A toy robot's wheel turns with its axle, but must slip when a child pushes the robot along. This part sits on the axle and decides when.

- Datum: its inner end; depths run outward to the wheel.
- Axle: steel, 3 mm, knurled 0.1 mm proud from 0 to 4.2, with a shoulder at 5.
- Wheel: acetal. Its hub's face lies at 5.15. Two noses on sprung bars face each other across the axle, from 0.75 outward. Each has a blunt end at a radius of 4.2 mm and flanks at 39° to the bar. A bar gives way at 46 N/mm, and its underside lies at 4.85.
- Slip: above the stalled motor's 0.12 N m, and well below 0.26, where gears suffer. Alike both ways.
- 120,000 a year; no service.

Slip alike both ways calls for symmetrical teeth, and two opposite noses call for an even number. I take a star of 16, with valleys at 3.9 mm and points at 4.75, whose flanks match the noses.

Rounding the points by 0.25 mm brings them to 4.6, so a passing tooth lifts each nose by 0.4 mm, with 46 × 0.4 = 18 N at the top. The torque peaks a little earlier, on the flank, at about 14 N. With a friction angle of 11°, 2 × 14 × tan(39° + 11°) × 4.3 mm is about 0.14 N m. The margin over the motor is thin, so this has to be tried, also when worn.

PA6 wears better against an acetal wheel than acetal would. The star is moulded with teeth and bore in one mould half, so they stay concentric. It is 5 mm long, up to the axle's shoulder, and its 2.92 mm bore is pressed over the knurl.

CAD program (FreeCAD, mm):

```python
"""Clutch. A star on the axle. At about 0.14 N m the wheel's noses ride over it: more than the motor gives, and less than the gears bear."""

import math

import FreeCAD as App
import Part
from FreeCAD import Vector

LEAD_IN = 0.3  # at the mouths of bores and the ends of shafts
AXLE_D = 3
KNURL_FIT = 0.08
CLUTCH_TEETH, CLUTCH_ROOT, CLUTCH_TIP, CLUTCH_L = 16, 3.9, 4.75, 5


def bore(x, y, mouth, end, d):
    """A round hole along z, with a lead-in at its mouth."""
    axis = Vector(0, 0, 1 if end > mouth else -1)
    start = Vector(x, y, mouth)
    lead_in = Part.makeCone(d / 2 + LEAD_IN, d / 2, LEAD_IN, start, axis)
    hole = Part.makeCylinder(d / 2, abs(end - mouth) - LEAD_IN, start + axis * LEAD_IN, axis)
    return lead_in.fuse(hole)


points = []
for k in range(2 * CLUTCH_TEETH):
    r = (CLUTCH_ROOT, CLUTCH_TIP)[k % 2]
    a = math.pi * k / CLUTCH_TEETH
    points.append(Vector(-r * math.sin(a), r * math.cos(a), 0))

star = Part.Face(Part.makePolygon(points + [points[0]]))
clutch = star.extrude(Vector(0, 0, CLUTCH_L))
clutch = clutch.makeFillet(0.25, [e for e in clutch.Edges if e.BoundBox.ZLength > CLUTCH_L / 2])
clutch = clutch.cut(bore(0, 0, CLUTCH_L, 0, AXLE_D - KNURL_FIT))

result = clutch
Part.show(result)
```
